This plate lets a pilot fit a propeller by hand: push down, twist 40° anticlockwise, let go. It sits on a motor bell that turns clockwise, seen from above.

Datum: the bell's boss, 14.2 mm across.
- Two M1.6 threads in the boss, at 5.4 mm radius, 0 and 180°.
- Bell's rim: 27.5 mm across, 1.8 mm lower, with three notches 46° wide at 60, 180 and 300°, outside 12.4 mm radius and 0.7 mm deep.
- Propeller: three hooks, seated at 60, 180 and 300°. Necks 30° wide, from 7.55 to 8.85 mm radius; feet out to 10.4 mm, their tops level with the datum. The hub's rim is 2.2 mm up.
- A 7 mm coil spring lifts the hub with 7 N, and must stay put when the propeller is off.

Hooks 20° wide that reach 11.4 mm must not enter. Thrust 10 N, torque 0.135 N m, 26,000 rpm, and motor braking. 300,000 a year.

Thrust and spring together pull 17 N, about 6 N a hook. Torque adds 0.135/0.0082/3 = 5.5 N on each neck. Against a slot's end of 1.3 x 1.3 mm that is about 3 MPa, which suits moulded PA6-GF30.

The plate is 1.3 mm thick, so the hub can still be pushed down. Each slot has an entry window 34° wide that reaches to 10.7 mm radius: the 11.4 mm hooks can't enter. From there a narrower slot leads 40° round to the seat, and the motor drives the hook against its end. When the motor brakes, the propeller tries to run on; a 0.5 mm step under the plate stops each foot, and the spring holds it there.

Three tabs, 44° wide, drop into the bell's notches and carry the torque past the two screws. The 6.9 mm bore grips the 7 mm spring.

The model, in FreeCAD:

```python
"""Clockwise lock plate. Heights count from the motor's seat, 17.3 mm below the top of the bell's boss (BELL_TOP), on which the plate lies."""

import FreeCAD as App
import Part
from FreeCAD import Vector

SMALL_CLEAR = 1.9
MOTOR_D = 27.5
RING_Z = (4, 14)
BELL_WEB_Z = (14, 15.5)
BELL_TOP = 17.3
PLATE_T, PLATE_SCREW_R, PLATE_SKIRT_R, PLATE_TAB = 1.3, 5.4, 12.5, 44
HOOK_R = (7.55, 8.85)
HOOK_TWIST = 40
CLOCKWISE_HOOKS = (30, 10.4)
LOCK_STEP = 0.5
SPRING_SEAT_D = 6.9  # the lock plate's bore grips the spring's closed end

ORIGIN, Z_AXIS = Vector(0, 0, 0), Vector(0, 0, 1)


def sector(r0, r1, a0, a1, z0, z1):
    """Part of a ring about z, between two angles."""
    profile = turned([(r0, z0), (r1, z0), (r1, z1), (r0, z1)])
    return profile.revolve(ORIGIN, Z_AXIS, a1 - a0).rotated(ORIGIN, Z_AXIS, a0)


def turned(profile):
    """The face (radius, z) of a round piece."""
    points = [Vector(r, 0, z) for r, z in profile]
    return Part.Face(Part.makePolygon(points + points[:1]))


def lock_plate(span, foot_r):
    """A clockwise lock plate for these hooks."""
    r, top, bore = MOTOR_D / 2, BELL_TOP + PLATE_T, SPRING_SEAT_D / 2
    plate = turned([(bore, BELL_TOP), (PLATE_SKIRT_R, BELL_TOP), (PLATE_SKIRT_R, BELL_WEB_Z[1]), (r, BELL_WEB_Z[1]), (r - 0.05, top - 0.8),
                    (r - 0.8, top), (bore + 0.25, top), (bore, top - 0.25)]).revolve(ORIGIN, Z_AXIS, 360)
    for angle in (60, 180, 300):
        plate = plate.fuse(sector(PLATE_SKIRT_R, r, angle - PLATE_TAB / 2, angle + PLATE_TAB / 2, RING_Z[1] + 0.9, BELL_WEB_Z[1]))
        start, entry = angle - span / 2 - 2, angle - HOOK_TWIST  # the motor drives each hook against the slot's end
        plate = plate.cut(sector(HOOK_R[0] - 0.2, HOOK_R[1] + 0.2, entry, angle + span / 2 + 0.5, BELL_TOP - 1, top + 1))
        plate = plate.cut(sector(HOOK_R[0] - 0.2, foot_r + 0.3, entry - span / 2 - 2, entry + span / 2 + 2, BELL_TOP - 1, top + 1))
        plate = plate.fuse(sector(HOOK_R[1] + 0.2, foot_r + 0.3, entry + span / 2 + 2, start, BELL_TOP - LOCK_STEP, BELL_TOP))  # the spring holds the hook behind this step
        plate = plate.removeSplitter()
    for x in (PLATE_SCREW_R, -PLATE_SCREW_R):
        plate = plate.cut(Part.makeCylinder(SMALL_CLEAR / 2, PLATE_T + 2, Vector(x, 0, BELL_TOP - 1)))
    return plate.removeSplitter()


result = lock_plate(*CLOCKWISE_HOOKS)
Part.show(result)
```
